A toy drum has a rolled sheet shell with two open ends. This part closes one end and takes the beats. Datum: the drum's axis and its middle plane.

- The shell is 0.38 mm thick and 23.2 mm across outside. Its edge lies 4.3 mm from the middle plane.
- Three tabs stand out from that edge, 120° apart on a radius of 11.4 mm. Each is 2.2 mm wide and 0.38 mm thick, and can be folded inward.
- A brass stick tip, 5.2 mm across, taps lightly 6 mm from the axis. It must meet a flat face 4.0 mm from the middle plane.
- The shell's cut edge should be hidden.
- A 3 mm post stands on the shell at the middle plane, on a foot 4.4 mm across and 0.6 mm high; keep clear of both.
- Towards the toy's body, over 47°, the shell is only 4 mm wide, and its two ends turn outward there to hold the drum; keep clear of them too.
- The toy's weight, 0.6 N, may rest on the rim after a fall.
- Each toy has two, so 100,000 a year are needed.

A shallow drawn cup hides the shell's edge and stiffens itself, so 0.2 mm steel DC01 is enough. It is 24.8 mm across and 2.1 mm deep, drawn, trimmed and pierced, then painted. The wall stands 0.6 mm outside the shell and ends 2.5 mm from the middle plane, 0.5 mm clear of the shell's turned-out ends and 1 mm clear of the post. The post's foot sets the depth: it reaches 2.2 mm, so the wall clears it by 0.3 mm, while a cup 2.4 mm deep would have no gap there. The wall hides the shell's edge, except where the shell is only 4 mm wide. There the edge lies 2 mm from the middle plane, and a wall deep enough to cover it would hit the turned-out ends. It stays bare, but faces the toy's body, where it is hardly seen.

The struck face must lie 0.3 mm inside the shell's edge, while the tabs need something to fold over outside it. So the face is sunk 0.6 mm below a raised rim. The rim lies just outside the shell's edge, and the face drops inside the shell. It is flat to a radius of about 9 mm; the tip needs 6 + 2.6 = 8.6 mm.

Three slots of 3.2 × 0.7 mm in the rim take the tabs, with room for the scatter of a rolled shell. The bends have inner radii of 0.6 to 0.7 mm, at least three times the thickness.

CAD program (FreeCAD, mm):

```python
"""Drumhead. Z points outward along the drum's axis; z = 0 is the wall's open edge, 2.5 mm from the drum's middle plane and 0.3 mm clear of the post's foot."""

import math

import FreeCAD as App
import Part
from FreeCAD import Vector

TIN = 0.2
TAB_PLAY = 0.3
HOOP_T = 0.38
DRUM_R, DRUM_X, DRUM_SKIRT, SKIN_R, SKIN_X = 12.4, 4.6, 2.1, 9.3, 4
HOOP_R = 11.4
DRUM_TABS = (42, 162, 282)  # degrees round the drum; only their count is used here

BEND_R, RIM_R = 0.8, 0.7  # bend radii of the sheet's centre line


def arc_points(x, z, radius, start, end):
    """Start, middle and end of an arc in the XZ plane, angles in radians from +X."""
    return [
        Vector(x + radius * math.cos(a), 0, z + radius * math.sin(a))
        for a in (start, (start + end) / 2, end)
    ]


def drumhead_body(offset):
    """The solid below the sheet's centre line, grown by an offset."""
    skin, crest, rim = SKIN_X - DRUM_X + DRUM_SKIRT - TIN / 2, DRUM_SKIRT - TIN / 2, DRUM_R - TIN / 2
    slope = math.atan2(crest - skin, 0.9)
    setback = BEND_R * math.tan(slope / 2)
    x1, x2 = SKIN_R - setback, SKIN_R + 0.9 + setback
    r1, r2 = BEND_R - offset, BEND_R + offset
    up = math.pi / 2

    foot = arc_points(x1, skin + BEND_R, r1, -up, slope - up)
    shoulder = arc_points(x2, crest - BEND_R, r2, up + slope, up)
    corner = arc_points(rim - RIM_R, crest - RIM_R, RIM_R + offset, up, 0)
    centre = Vector(0, 0, 0)
    top = Vector(0, 0, skin + offset)
    edge = Vector(rim + offset, 0, 0)

    profile = [
        Part.LineSegment(centre, top),
        Part.LineSegment(top, foot[0]),
        Part.Arc(*foot),
        Part.LineSegment(foot[2], shoulder[0]),
        Part.Arc(*shoulder),
        Part.LineSegment(shoulder[2], corner[0]),
        Part.Arc(*corner),
        Part.LineSegment(corner[2], edge),
        Part.LineSegment(edge, centre),
    ]
    face = Part.Face(Part.Wire([curve.toShape() for curve in profile]))
    return face.revolve(Vector(0, 0, 0), Vector(0, 0, 1), 360)


def drumhead_slot():
    """One round-ended slot on the +X side, long along Y."""
    x = HOOP_R - 0.05
    length, width = 2.2 + HOOP_T + 2 * TAB_PLAY, HOOP_T + TAB_PLAY
    r, y = width / 2, (length - width) / 2
    p1, p2 = Vector(x + r, -y, 0), Vector(x + r, y, 0)
    p3, p4 = Vector(x - r, y, 0), Vector(x - r, -y, 0)
    outline = [
        Part.LineSegment(p1, p2),
        Part.Arc(p2, Vector(x, length / 2, 0), p3),
        Part.LineSegment(p3, p4),
        Part.Arc(p4, Vector(x, -length / 2, 0), p1),
    ]
    face = Part.Face(Part.Wire([curve.toShape() for curve in outline]))
    return face.extrude(Vector(0, 0, DRUM_SKIRT))


result = drumhead_body(TIN / 2).cut(drumhead_body(-TIN / 2))
slot = drumhead_slot()
for i in range(len(DRUM_TABS)):
    result = result.cut(slot.rotated(Vector(0, 0, 0), Vector(0, 0, 1), i * 360 / len(DRUM_TABS)))

Part.show(result)
```
